Some owners drive a rudder with two cables, one on each side of the servo shaft, or want a rod at an odd angle. Please design a round output horn for them.

Start from the foot of the shaft's spline. The spline has 23 teeth, 5.9 mm across the tips and 5.4 at the root, and is 2.9 mm long. An M3 x 6 cap screw, head 5.5 across and 2 high, enters the shaft's end, where 6 mm is tapped. The case lies 1 mm below the spline's foot.

Levers should be about 7.5 to 8.5 mm, with 1.5 mm holes for the linkage. Stall torque is 0.81 N m, so one hole may see 108 N. The horn should stay on while the owner looks for the screw. It is used outdoors. We pack one with each servo, 50,000 a year.

I make this a 21 mm disc with a splined hub, moulded in glass-filled nylon between two plates.

Four rows of three holes lie 90 degrees apart. The middle hole of each row is at 7.5 mm and the outer two are at 8.3 mm. Opposite rows give two cables equal levers. A quarter turn is 5.75 spline teeth, so changing rows shifts the neutral angle by about 4 degrees.

The plate is 2.2 mm thick: 108 N on a 1.5 mm hole presses it with 33 MPa. The hub is 8.4 mm across, leaving about 1.2 mm round the spline, and a 0.6 mm fillet joins it to the plate.

The horn's teeth are 0.03 mm tight in the flutes, so it stays on by itself. The screw head sits in a 1.2 mm recess and clamps 1.6 mm of plastic, which leaves 4.4 mm of thread in the shaft.

The model, in CadQuery:

```python
"""Disc horn, drawn upside down: z = 0 is its outer face, where the screw goes in, and the hub's mouth at HORN_H comes to the foot of the shaft's spline.

SPLINE_Z and SHAFT_Z, the foot and the end of the spline, are heights above the underside of the servo's case.
"""

import math

import cadquery as cq

LEAD_IN = 0.3
BLEND_R = 0.2
SPLINE_TEETH = 23
SPLINE_D = 5.9
SPLINE_ROOT_D = 5.4
FLUTE_R = 0.28
SPLINE_Z = 38.7
SHAFT_Z = 41.6
PLATE_T, HORN_HUB_D, HORN_H, HORN_FILLET, HORN_DRAFT = 2.2, 8.4, 5.7, 0.6, 1
SPLINE_GRIP, SPLINE_TIP_PLAY = 0.03, 0.03  # a horn's teeth are tight in the flutes, so that it stays on without its screw
HORN_SCREW_HOLE_D = 3.2
HEAD_RECESS_D, HEAD_RECESS_H = 5.9, 1.2
LINK_HOLE_D = 1.5
MARK_H = 0.1
DISC_D, DISC_ROWS, DISC_ROW_R, DISC_HOLE_PITCH = 21, 4, 7.5, 3.6
DISC_MARKS = [(5.2, 5.2, 3)]


def level(z):
    return cq.Workplane("XY", origin=(0, 0, z))


def horn(plate, holes, marks):
    """A plate with the splined hub on top; holes are (x, y), the seats of the ejector pins (x, y, diameter)."""
    socket_r = (SPLINE_D + SPLINE_TIP_PLAY) / 2
    hub_foot = cq.selectors.BoxSelector(
        (-HORN_HUB_D, -HORN_HUB_D, PLATE_T - 0.1), (HORN_HUB_D, HORN_HUB_D, PLATE_T + 0.1), boundingbox=True
    )
    hub = level(PLATE_T).circle(HORN_HUB_D / 2).extrude(HORN_H - PLATE_T, taper=HORN_DRAFT)
    teeth = (
        level(HORN_H)
        .polarArray(SPLINE_ROOT_D / 2 + FLUTE_R, 0, 360, SPLINE_TEETH)
        .circle(FLUTE_R + SPLINE_GRIP / 2)
        .extrude(SPLINE_Z - SHAFT_Z)
    )
    socket = level(HORN_H).circle(socket_r).extrude(SPLINE_Z - SHAFT_Z).cut(teeth)
    lead_in = cq.Solid.makeCone(socket_r - LEAD_IN, socket_r + 0.05, LEAD_IN, pnt=cq.Vector(0, 0, HORN_H - LEAD_IN))

    arm = (
        level(0)
        .placeSketch(plate)
        .extrude(PLATE_T)
        .edges("%CIRCLE")
        .fillet(BLEND_R)
        .union(hub)
        .edges(hub_foot)
        .fillet(HORN_FILLET)
        .faces(">Z")
        .edges()
        .fillet(BLEND_R)
        .cut(socket)
        .cut(cq.Workplane(obj=lead_in))
        .cut(level(0).circle(HORN_SCREW_HOLE_D / 2).extrude(HORN_H))
        .cut(level(0).circle(HEAD_RECESS_D / 2).extrude(HEAD_RECESS_H))
        .cut(level(0).pushPoints(holes).circle(LINK_HOLE_D / 2).extrude(HORN_H))
    )
    for x, y, diameter in marks:
        arm = arm.cut(level(PLATE_T).center(x, y).circle(diameter / 2).extrude(-MARK_H))
    return arm


def repeated(spots, count):
    """The spots (x, y, ...), repeated count times evenly round the centre."""
    turns = [2 * math.pi * k / count for k in range(count)]
    return [
        (x * math.cos(a) - y * math.sin(a), x * math.sin(a) + y * math.cos(a), *rest)
        for a in turns
        for x, y, *rest in spots
    ]


plate = cq.Sketch().circle(DISC_D / 2)
row = [(DISC_ROW_R, k * DISC_HOLE_PITCH) for k in (-1, 0, 1)]

result = horn(plate, repeated(row, DISC_ROWS), repeated(DISC_MARKS, DISC_ROWS))
```
